- Body of a servo motor: holds the stator, joins the two end shields and sheds about 275 W.
- Datum: front end z = 0, shaft axis, y up.
- Stator: 160.2 mm diameter, z = 46 to 136, entering from the front. It must not turn at 45 Nm, up to 110 °C.
- Front shield: spigot 159.96 × 7 mm. Rear shield: face at z = 204, spigot 157.96 × 7 mm. Each spigot seals in the bore with an O-ring of 2.5 mm cord, 2 to 5.2 mm in from the housing's end.
- Eight M6 screws at each end, at (±46.5, ±78) and (±78, ±46.5), reach 14 mm in at the front and 12 mm at the rear.
- On top, at y = 90: a 39 mm square pedestal centred at z = 184, with M3 screws on a 31 mm square reaching 7.6 mm in. Inside its 29 mm bore, three 2.4 mm leads come up, and an M4 earth screw sits at x = -7.5, z = 190.
- A 26 mm socket must pass along the body to bolts at x, y = ±70.7.
- Coolant spray outside. 3,000 a year.

The section is constant, so I extrude it in 6063-T6 and saw it to 204 mm. Four lobes 112 mm wide leave 14.4 mm from each flange bolt's centre to the metal, enough for the 13 mm radius of the socket. The 5 mm screw ports run the full length and only need tapping, 17 mm deep at each end.

One chucking bores 160 mm from the front to z = 136 and 158 mm behind it. The 1 mm step stops the stator. Warmed to 150 °C, the bore grows by about 0.49 mm and clears the 0.2 mm of interference. At 110 °C, 0.2 - 11.8e-6 × 160 × 90 = 0.03 mm still grips, but only at nominal sizes: a bore 0.04 mm over, as H7 allows, would let the stator turn. So from z = 8 to 136 the bore must be held to 160 mm +0/-0.04, and the stator to no less than 160.2 mm; the first 8 mm, round the front spigot, can stay H7. Of the 0.03 mm then left, the roughness of the two faces takes about 0.015 mm. The other 0.015 mm presses with about 0.3 MPa, and at a friction of 0.15 this holds 0.15 × 0.3 × π × 160 × 90 × 80 = 163,000 Nmm, or 163 Nm against 45.

The walls are thinnest at the corners, 5.6 mm. The pedestal and earth threads are blind, so coolant can't follow them in; only a 14 mm hole for the leads reaches the bore. Two slots a side and fine ribs mark the faces. The outside is painted black, with the seats masked.

CAD program (build123d, mm):

```python
"""Housing. z = 0 is its front end; PEDESTAL_Z, LEAD_Z, EARTH_LUG and STACK_Z count from the motor's mounting face, FLANGE_T ahead of it."""

from build123d import *

FRAME = 180
FLANGE_T = 18
HALF = FRAME / 2
TIE_NEAR = 46.5
TIE_FAR = 78
TIES = [(sx * a, sy * b) for a, b in ((TIE_NEAR, TIE_FAR), (TIE_FAR, TIE_NEAR)) for sx in (1, -1) for sy in (1, -1)]
TIE_THREAD = 17
PEDESTAL_THREAD = 9
HOUSING_L, LOBE, LOBE_ROOT = 204, 56, 65
SLOT_X, SLOT_W, SLOT_DEPTH = 35, 5, 4
RIB_PITCH, RIB_DEPTH = 1.5, 0.4
REAR_REGISTER_D = 158
PEDESTAL_Z = 202
PEDESTAL_HOLES = 31
LEAD_HOLE, LEAD_Z = 14, PEDESTAL_Z - 6
EARTH_LUG, LUG_THREAD = (-7.5, PEDESTAL_Z + 6), 8  # on the housing, inside the pedestal
STACK_Z, STACK_L = 64, 90
STATOR_D = 160
SUB = Mode.SUBTRACT
DOWN = (Align.CENTER, Align.CENTER, Align.MAX)
PITCH = {3: 0.5, 4: 0.7, 6: 1, 12: 1.75}


def outline(points, plane=Plane.XY, radius=0):
    """A closed polygon on a plane, its corners rounded if a radius is given."""
    points = list(points)
    if sum(a[0] * b[1] - b[0] * a[1] for a, b in zip(points, points[1:] + points[:1])) < 0:
        points.reverse()
    with BuildSketch(plane) as sketch:
        Polygon(*points, align=None)
        if radius:
            fillet(sketch.vertices(), radius)
    return sketch.sketch


def turn(points, mode=Mode.ADD):
    """Revolves a half section of (radius, z) about z."""
    revolve(outline(points, Plane.XZ), Axis.Z, mode=mode)


def holes(places, d, depth):
    """Plain holes, down from each place."""
    with Locations(*places):
        Cylinder(d / 2, depth, align=DOWN, mode=SUB)


def tapped(places, d, depth):
    """Blind threads, their tap holes three pitches deeper."""
    holes(places, d, depth)
    holes(places, d - PITCH[d], depth + 3 * PITCH[d])


def span(middle, length):
    return middle - length / 2, middle + length / 2


def square(side):
    return [(sx * side / 2, sy * side / 2) for sx, sy in ((1, 1), (-1, 1), (-1, -1), (1, -1))]


def at(points, z, flip=False):
    """Places at height z that look up, or down if flipped."""
    return [Location((x, y, z), (180 * flip, 0, 0)) for x, y in points]


def facing(point, way):
    """A place whose z points along way."""
    return Plane(point, z_dir=way).location


def four_lobes(eighth):
    """A whole outline from its eighth between the top and the diagonal."""
    quarter = eighth + [(y, x) for x, y in reversed(eighth)]
    return [p for k in range(4) for p in [((x, y), (y, -x), (-x, -y), (-y, x))[k] for x, y in quarter]]


def housing_profile():
    """The extrusion's outside: four flat lobes, each with two slots and finely ribbed flanks."""
    left, right = span(SLOT_X, SLOT_W)
    points = [(left, HALF), (left, HALF - SLOT_DEPTH), (right, HALF - SLOT_DEPTH), (right, HALF)]
    for x in (right + 1.7 + RIB_PITCH * k for k in range(11)):
        points += [(x - 0.5, HALF), (x, HALF - RIB_DEPTH), (x + 0.5, HALF)]
    points += [(LOBE - 0.7, HALF), (LOBE, HALF - 0.7)]
    for y in (HALF - 2.5 - RIB_PITCH * k for k in range(14)):
        points += [(LOBE, y + 0.5), (LOBE - RIB_DEPTH, y), (LOBE, y - 0.5)]
    return four_lobes(points + [(LOBE, LOBE_ROOT)])


def housing_bore():
    """Bored outline of the housing: the stator stops on the step between its seat and the rear register."""
    seat, register, step = STATOR_D / 2, REAR_REGISTER_D / 2, STACK_Z + STACK_L - FLANGE_T
    return [(seat + 0.5, 0), (seat, 1), (seat, step), (register, step), (register, HOUSING_L - 1), (register + 0.5, HOUSING_L)]


def pedestal_places(y):
    return [facing((x, y, PEDESTAL_Z + z), (0, 1, 0)) for x, z in square(PEDESTAL_HOLES)]


LEAD_PLACE, LUG_PLACE = facing((0, HALF, LEAD_Z), (0, 1, 0)), Location((EARTH_LUG[0], HALF, EARTH_LUG[1]), (-90, 0, 180))

with BuildPart() as part:
    extrude(outline(housing_profile()), amount=HOUSING_L)
    turn([(0, 0), *housing_bore(), (0, HOUSING_L)], SUB)
    holes(at(TIES, HOUSING_L), 5, HOUSING_L)  # screw ports
    holes(at(TIES, HOUSING_L) + at(TIES, 0, True), 6, TIE_THREAD)
    holes([Pos(0, 0, -FLANGE_T) * LEAD_PLACE], LEAD_HOLE, 15)
    tapped([Pos(0, 0, -FLANGE_T) * place for place in pedestal_places(HALF)], 3, PEDESTAL_THREAD)
    tapped([Pos(0, 0, -FLANGE_T) * LUG_PLACE], 4, LUG_THREAD)

result = part.part
```
